- Joins a flexible line to the soft stem of a flask cap and keeps the line from kinking at its root.
- Datum: the butt joint of stem and line; plus runs along the line.
- Stem: TPE, 6.35 across at 0, widening by 1° a side toward the cap. A raised bead on it begins at -11; stay clear of that.
- Line: TPE, 6.35 outside, 3.2 bore. In its bag it leaves straight for 15, then turns 33° at a radius of 45 before it curves on.
- Nothing else holds the two together: 15 N pull, 0.35 bar inside, and bending in any direction.
- Liquid-tight and sterile; gamma, 70% ethanol outside, 4 to 40 °C.
- 20,000 a year.

Both tubes are TPE, so I mould a TPE sleeve over them and let it fuse to each, with no fitting to narrow the bore.

It laps 8 over the stem, ending short of the bead. Across the butt joint the sleeve alone carries the pull. At 9.2 across, its section there is 35 mm², so 15 N gives 0.4 MPa.

Past the joint, the thick part runs 15 along the line with a wall of 1.4. A thinner tail, 8 across with a wall of 0.8, follows the line's first 33° of curve for another 26. Stiffness drops in two steps instead of one, which spreads the bending where a single hard edge would start a kink. Because the tail is moulded in the line's own curve, it is not strained in the bag.

The part in CadQuery (millimetres):

```python
"""Root sleeve. z from the butt joint of stem and line; its tail follows the line's first bend."""

from math import radians, tan
import cadquery as cq

DRAFT = tan(radians(1))
TUBE_R = 6.35 / 2
LINE_RUN = (15, [(0, 33, 45, 0), (-33, 70, 59, 0), (-5, 16, 84, 10), (25, 88, 45, 10), (-3, 115, 42, 0),
                 (-3, 108, 52, 0), (12, 27, 69, 0), (-14, 85, 69, 0), (-3, 56, 56, 20)])
STEM_TOP = 33
SLEEVE_R, SLEEVE_LAP, TAIL_R = 4.6, 8, 4


def stem_r(z):
    return TUBE_R + (STEM_TOP - z) * DRAFT


lead, bends = LINE_RUN
_, angle, radius, _ = bends[0]
sleeve = (
    cq.Workplane("XZ")
    .polyline([(stem_r(STEM_TOP - SLEEVE_LAP), -SLEEVE_LAP), (SLEEVE_R, -SLEEVE_LAP), (SLEEVE_R, lead),
               (TUBE_R, lead), (TUBE_R, 0)])
    .close()
    .revolve(360, (0, 0, 0), (0, 1, 0))
    .edges(cq.selectors.RadiusNthSelector(-1))
    .fillet(0.5)
)
tail = (
    cq.Workplane("XY", origin=(0, 0, lead))
    .circle(TAIL_R)
    .circle(TUBE_R)
    .revolve(angle, (radius, 0, 0), (radius, 1, 0))
)

result = sleeve.union(tail)
```
